Four of these join the two plates of a folding quadcopter, and each is also the pivot of one arm. Measured up from the bottom plate's upper face, the top plate's underside is at 25 mm; both plates are 2 mm thick, with holes of 2.6 mm below and 3.2 mm above, and the stud may stand out 4 mm beyond each. On the bottom plate turns an arm root 2.3 mm thick with a 4.1 mm hole, under a 0.2 mm shim of 4.05 mm bore and two disc springs of 8 mm diameter and 4.2 mm bore. The springs must be held at 0.72 mm together, where they press with 27 N, and they reach 39 N as the arm clicks. Both plates must stay clamped while the arm turns, and must come off with a spanner. The craft is weight-critical, and 4,000 studs are needed a year.

The plates must stay tight while the arm moves, so each is clamped on its own shoulder. The lower shoulder is the end of a 3.95 mm journal, 2.3 + 0.2 + 0.72 = 3.22 mm long, which also sets the springs' height and is held to ±0.02 mm. An M2.5 foot tightened to 0.12 N m gives about 240 N, or 71 MPa in its thread.

Above the journal a hexagon 1.5 mm high retains the springs and gives a spanner its grip. It is 5.5 mm across flats, the size of the bar, so it needs no milling. The 5.4 mm collar under the top plate comes out of the same bar, with a cone below it. The top end is M3.

Turned 7075-T6 aluminium keeps a stud under 1 g; steel would add about 1.5 g to each. The shank is 3 mm thick and the whole stud 34 mm long, 3 mm of it below the bottom plate and 2 mm above the top one.

The part in build123d (millimetres):

```python
"""Stud. Each plate is clamped on a shoulder, and the journal's length sets the disc springs' preload.

z runs up from the end of the foot, so the bottom plate's upper face is at z = 5."""

from math import cos, radians, tan
from build123d import *

PLATE_T = 2
PLATE_GAP = 25
STUD_D = 3
STUD_L = 34
STUD_CHAMFER = 0.4
FOOT_D = 2.5
JOURNAL_D, JOURNAL_BREAK = 3.95, 0.1  # the arm turns on it
COLLAR_D, COLLAR_H, COLLAR_SLOPE = 5.4, 0.6, 30  # under the top plate
NUT_AF, HEAD_H = 5.5, 1.5  # the stud's hexagon
SHIM_T = 0.2
DISC_H = 0.36
ROOT_PAD = 0.3
ARM_T = 2
Z_BOTTOM = 3
Z_ARM = Z_BOTTOM + PLATE_T + ROOT_PAD
Z_DISCS = Z_ARM + ARM_T + SHIM_T
Z_HEAD = Z_DISCS + 2 * DISC_H
Z_TOP = Z_BOTTOM + PLATE_T + PLATE_GAP


def turned(*steps):
    """A solid round the z axis, through (diameter, z) from the bottom up."""
    with BuildPart() as round_part:
        with BuildSketch(Plane.XZ):
            Polygon((0, steps[0][1]), *[(d / 2, z) for d, z in steps], (0, steps[-1][1]), align=None)
        revolve(axis=Axis.Z)
    return round_part.part


def hexagon_bevel(across_flats):
    """The face's diameter, a diameter just outside the corners, and the depth of the 30 degree bevel between them."""
    face, rim = across_flats - 0.1, across_flats / cos(radians(30)) + 0.1
    return face, rim, (rim - face) / 2 * tan(radians(30))


def hexagon(across_flats, height):
    face, rim, bevel = hexagon_bevel(across_flats)
    with BuildPart() as head:
        add(turned((face, 0), (rim, bevel), (rim, height - bevel), (face, height)))
        with BuildSketch():
            RegularPolygon(across_flats / 2, 6, major_radius=False)
        extrude(amount=height, mode=Mode.INTERSECT)
    return head.part


Z_JOURNAL = Z_BOTTOM + PLATE_T
Z_CONE = Z_TOP - COLLAR_H - (COLLAR_D - STUD_D) / 2 / tan(radians(COLLAR_SLOPE))

with BuildPart() as stud:
    add(turned((FOOT_D, 0), (FOOT_D, Z_JOURNAL), (JOURNAL_D - 2 * JOURNAL_BREAK, Z_JOURNAL), (JOURNAL_D, Z_JOURNAL + JOURNAL_BREAK),
               (JOURNAL_D, Z_HEAD), (STUD_D, Z_HEAD), (STUD_D, Z_CONE), (COLLAR_D, Z_TOP - COLLAR_H), (COLLAR_D, Z_TOP),
               (STUD_D, Z_TOP), (STUD_D, STUD_L)))
    ends = stud.edges().filter_by(GeomType.CIRCLE).sort_by(Axis.Z)
    chamfer([ends[0], ends[-1]], STUD_CHAMFER)
    with Locations((0, 0, Z_HEAD)):
        add(hexagon(NUT_AF, HEAD_H))

result = stud.part
```
